Inside a robot's fixed pan shaft, a bundle of leads has to rise from a slip ring to the turning camera head. We need something that protects the bundle and also makes the slip ring's rotor turn with the head.

Heights count from the shaft's lower end. The shaft is 105 mm long with a 14 mm bore and stands still. The rotor's round stub, 7.94 mm in diameter, reaches up to 10 mm. At the top a rubber grommet in a bridge on the head grips whatever passes it; its bore is 9.6 mm and it spans 108 to 115 mm. The bundle is 6 mm thick. The torque is only the slip ring's friction, and the rubber may take up small errors of alignment. Inside the head it is dry. One per robot, 100 a year.

Drawn aluminium tube of 10 × 8 mm meets every interface but one as it comes: its bore can be 0.1 mm under size, and would then not go over the stub. So the part is sawn to length, reamed to 8 mm for a depth of 10 mm at the end that takes the stub, and tumbled. The tumbling matters, because a sharp end would cut the leads.

The 8 mm bore slips over the 7.94 mm stub with 0.06 mm for retaining compound, and passes the 6 mm bundle with 1 mm all round. The 10 mm outside is 0.4 mm larger than the grommet's bore. The rubber therefore grips it and turns it, with no screw or key. In the shaft's 14 mm bore it keeps 2 mm of air on every side, so it does not rub if the bridge sits slightly off centre.

It is 115 mm long and starts 1 mm above the shaft's lower end. That gives 9 mm of glued length on the stub, and the top stands 1 mm proud of the grommet.

The part in FreeCAD (millimetres):

```python
"""Lead tube. Its lower end lies on z = 0, which is 1 mm above the shaft's lower end."""

import FreeCAD as App
import Part
from FreeCAD import Vector

SHEET = 3
DECK_Z = 349  # top of the deck: the datum of all that stands on the chassis
END_TOP_Z = 98
TILT_Z = 642
PEDESTAL_H = 51
PEDESTAL_ROOF = 8
HEAD_BOTTOM = -122
HEAD_FLOOR_T = 12
HEAD_FLOOR_Z = HEAD_BOTTOM + HEAD_FLOOR_T
PAN_FLANGE_T = 8
SLIP_ROTOR_D = 8
BRIDGE_H = 60
LEAD_TUBE_D = 10
PAN_SHAFT_Z = DECK_Z + END_TOP_Z + PEDESTAL_H - PEDESTAL_ROOF - PAN_FLANGE_T - TILT_Z
LEAD_TUBE_L = HEAD_FLOOR_Z + BRIDGE_H + SHEET + 3 - (PAN_SHAFT_Z + 1)

tube = Part.makeCylinder(LEAD_TUBE_D / 2, LEAD_TUBE_L)
tube = tube.cut(Part.makeCylinder(SLIP_ROTOR_D / 2, LEAD_TUBE_L + 2, Vector(0, 0, -1)))

result = tube
Part.show(result)
```
